Ten a year are needed of this support for one end of a robot arm's 4 mm shoulder axle. Measure from that axis, and outward from the arm's cheek. The bearing, 9 mm across and 4 wide, starts 4 mm out; a 6 mm spacer runs from it to a clip 10.2 mm out. Two floor pockets, 12.3 x 6.3 mm and centred 7 mm out, lie 39 mm behind and 19 mm ahead, 115.4 mm down, with an M3 screw up through each. A warm 42.3 mm square motor passes through, centred 10 mm behind and 46.3 mm down, and slides 1.5 mm up or down. Its mount has M3 threads above both pockets, 33 and 61 mm down. A switch bridge has one 39 mm behind, 18 mm down. The arm leans 20° back to 70° forward. A lug on its cheek (radii 13 to 21.5 mm, 20° wide, 3.5 mm high, 65° below forward when upright) must stop there against 4 N m.

A flat plate 6 mm thick fits the pockets and ends just inside the clip. It is PETG because the motor runs warm, and is printed lying down, so the layers run along the legs and the bearing seat opens upward.

A window 46 mm wide lets the motor through with 1.8 mm to spare on each side and leaves two 12 mm legs. Slots in the legs let the mount slide 3 mm. Each foot has an upright screw hole that crosses a small window for an M3 nut.

The bearing seat is bored to 8.92 mm, 4 mm deep, against a 2 mm lip; the spacer passes through the lip's 7.4 mm hole.

Two stops stand out from the plate to 0.5 mm short of the cheek, so they overlap the lug by 3 mm. The 4 N m gives 232 N at 17 mm radius, or 9 MPa on 8.5 x 3 mm. The round top also has two small spare holes.

The part in build123d (millimetres):

```python
"""Near upright. x points forward and z up; the shoulder axis lies at x = 7, z = 150, the arm's cheek at y = -16, and outward is -y."""

import math
from build123d import *

SHOULDER = (7, 150)  # x and z of the shoulder axis
LEAN_RANGE = (-20, 70)
PRESS = 0.08  # bearing seats are cut after printing, and are tighter by this
LEAD_IN = 0.4
M3_HOLE = 3.4
NUT_SLOT = (5.7, 2.6)
B684 = (4, 5.6, 9, 4)
NEMA_S = 42.3
HTD3 = dict(pitch=3, back=0.8, land=0.38, tooth=[(0.85, 0), (0.75, 0.7), (0.35, 1.14)])
MOTOR_TEETH = (42, 12)
MOTOR_BELT_TEETH = 60
LUG_HALF = 10
MOTORS_X = -3  # x of the axis of the motor in the window
NEAR_UPRIGHT_Y = (-26, -20)
UPRIGHT_X, UPRIGHT_Z, UPRIGHT_TOP_R = (-38, 32), (34.6, 137), 13
LEG_X = (-32, 26)
UPRIGHT_NUT_Z = 41
ELBOW_MOUNT_SCREWS = [(x, z) for x in LEG_X for z in (89, 117)]
ELBOW_TRAVEL = (-1.5, 1.5)
LEAN_STOP_R, LEAN_STOP_ARC, LEAN_STOP_H = (13, 21.5), 20, 3.5
BRIDGE_SCREW = (-32, 132)
UP = (Align.CENTER, Align.CENTER, Align.MIN)
CUT = Mode.SUBTRACT
NEAR, FAR = (0, -1, 0), (0, 1, 0)


def polar(r, degrees):
    return r * math.cos(math.radians(degrees)), r * math.sin(math.radians(degrees))


def side(y):
    """The side view's plane at that y; a negative amount extrudes toward +y."""
    return Plane.XZ.offset(-y)


def aim(point, way, x_way=None):
    """A place whose z points that way."""
    return Location(Plane(origin=point, z_dir=way, x_dir=x_way))


def rounds(points, d, y0, y1, mode=CUT, d1=None):
    """Holes or bosses along y at points of the side view; with d1, cones."""
    with Locations(*[aim((x, y0, z), FAR if y1 > y0 else NEAR, (1, 0, 0)) for x, z in points]):
        if d1:
            Cone(d / 2, d1 / 2, abs(y1 - y0), align=UP, mode=mode)
        else:
            Cylinder(d / 2, abs(y1 - y0), align=UP, mode=mode)


def seat(points, d, mouth, floor):
    """A bearing seat along y with its lead-in."""
    rounds(points, d, mouth, floor)
    rounds(points, d + 2 * LEAD_IN, mouth, mouth + math.copysign(LEAD_IN, floor - mouth), d1=d)


def disc(d, z0, z1, mode=Mode.ADD, at=(0, 0), d1=None):
    with Locations((*at, z0)):
        if d1:
            Cone(d / 2, d1 / 2, z1 - z0, align=UP, mode=mode)
        else:
            Cylinder(d / 2, z1 - z0, align=UP, mode=mode)


def slab(sketch, y0, y1, mode=Mode.ADD):
    """Extrudes a side view between two values of y."""
    extrude(side(y0) * sketch, amount=abs(y1 - y0), dir=FAR if y1 > y0 else NEAR, mode=mode)


def sector(radii, start, end):
    """A piece of a ring between two angles."""
    with BuildSketch() as face:
        with BuildLine():
            for r in radii:
                CenterArc((0, 0), r, start, end - start)
            for a in (start, end):
                Line(*[polar(r, a) for r in radii])
        make_face()
    return face.sketch


def pitch_r(belt, teeth):
    return belt["pitch"] * teeth / (2 * math.pi)


class BeltPath:
    """A pitch line, anticlockwise round wheels (x, z, r); a wheel on the belt's back has a negative r."""

    def __init__(self, wheels):
        pairs = list(zip(wheels, [*wheels[1:], wheels[0]]))
        heads = [math.atan2(b[1] - a[1], b[0] - a[0]) - math.asin((b[2] - a[2]) / math.dist(a[:2], b[:2])) for a, b in pairs]
        self.legs, self.length = [], 0
        for k, (a, b) in enumerate(pairs):
            wrap = (heads[k] - heads[k - 1]) * math.copysign(1, a[2]) % math.tau * abs(a[2])
            run = math.sqrt(math.dist(a[:2], b[:2]) ** 2 - (b[2] - a[2]) ** 2)
            self.legs.append((self.length, wrap, heads[k - 1], *a))
            self.length += wrap + run

    def point(self, s, out):
        s %= self.length
        start, wrap, head, x, z, r = [leg for leg in self.legs if leg[0] <= s + 1e-9][-1]
        head, run = head + min(s - start, wrap) / r, max(s - start - wrap, 0)
        return x + (r + out) * math.sin(head) + run * math.cos(head), z - (r + out) * math.cos(head) + run * math.sin(head)

    def first_tooth(self, groove):
        """Where a tooth lies if the first wheel has a groove at that angle."""
        return (math.radians(groove + 90) - self.legs[0][2]) * self.legs[0][5]

    def groove(self, k, first, teeth):
        """The angle of a groove of wheel k."""
        start, wrap, head, x, z, r = self.legs[k]
        return math.degrees(head + (first - start - wrap / 2) % (self.length / teeth) / r + wrap / 2 / r) - 90


def motor_below(belt, wheels, teeth):
    """The belt from a wheel on the shoulder axis to a motor that hangs as low as the belt lets it."""
    path = lambda z: BeltPath([(*SHOULDER, pitch_r(belt, wheels[0])), (MOTORS_X, z, pitch_r(belt, wheels[1]))])
    z = SHOULDER[1] / 2
    for _ in range(20):
        z += (path(z).length - teeth * belt["pitch"]) / 2
    return path(z), z


MOTOR_BELT, ELBOW_MOTOR_Z = motor_below(HTD3, MOTOR_TEETH, MOTOR_BELT_TEETH)
LEAN_LUG_AT = sum(LEAN_RANGE) / 2 - 90  # the lug on the arm's cheek; it hangs straight down in the middle of the range


def upright(ys, window, screws, travel):
    """A portal that carries one shoulder bearing."""
    inner = min(ys, key=abs)
    with BuildSketch() as face:
        Polygon((UPRIGHT_X[0], UPRIGHT_Z[0]), (UPRIGHT_X[1], UPRIGHT_Z[0]), (UPRIGHT_X[1], UPRIGHT_Z[1] - 3), (SHOULDER[0] + UPRIGHT_TOP_R, SHOULDER[1] - 7), (SHOULDER[0] + UPRIGHT_TOP_R, SHOULDER[1]),
                (SHOULDER[0] - UPRIGHT_TOP_R, SHOULDER[1]), (SHOULDER[0] - UPRIGHT_TOP_R, SHOULDER[1] - 7), (-18, UPRIGHT_Z[1]), (UPRIGHT_X[0], UPRIGHT_Z[1]), align=None)
        with Locations(SHOULDER):
            Circle(UPRIGHT_TOP_R)
        with Locations((MOTORS_X, UPRIGHT_Z[0])):
            RectangleRounded(LEG_X[1] - LEG_X[0] - 12, 2 * (window - UPRIGHT_Z[0]), 4, mode=CUT)
        with Locations(*[(x, z + sum(travel) / 2) for x, z in screws]):
            SlotCenterToCenter(travel[1] - travel[0], M3_HOLE, rotation=90, mode=CUT)
        with Locations(BRIDGE_SCREW):
            Circle(M3_HOLE / 2, mode=CUT)
        with Locations(*[(x, UPRIGHT_NUT_Z + 1.3) for x in LEG_X]):  # windows for M3 nuts
            Rectangle(*NUT_SLOT, mode=CUT)
        with Locations(SHOULDER):
            Circle(B684[2] / 2 - 0.8, mode=CUT)
    with BuildPart() as plate:
        slab(face.sketch, *ys)
        seat([SHOULDER], B684[2] - PRESS, inner, inner + math.copysign(B684[3], inner))
        for x in LEG_X:
            disc(M3_HOLE, UPRIGHT_Z[0], UPRIGHT_NUT_Z + 6.5, CUT, at=(x, sum(ys) / 2))
    return plate.part


with BuildPart() as plate:
    add(upright(NEAR_UPRIGHT_Y, ELBOW_MOTOR_Z + NEMA_S / 2 + ELBOW_TRAVEL[1] + 1.5, ELBOW_MOUNT_SCREWS, ELBOW_TRAVEL))
    for start in (LEAN_LUG_AT - LEAN_RANGE[0] + LUG_HALF, LEAN_LUG_AT - LEAN_RANGE[1] - LUG_HALF - LEAN_STOP_ARC):  # the shoulder's stops
        slab(Pos(*SHOULDER) * sector(LEAN_STOP_R, start, start + LEAN_STOP_ARC), NEAR_UPRIGHT_Y[0], NEAR_UPRIGHT_Y[1] + LEAN_STOP_H)
    rounds([(SHOULDER[0] - 0.5, SHOULDER[1] + 7.5)], 2.5, *NEAR_UPRIGHT_Y)  # spare holes
    rounds([(SHOULDER[0] + 6.8, SHOULDER[1] + 3.5)], 2, *NEAR_UPRIGHT_Y)

result = plate.part
```
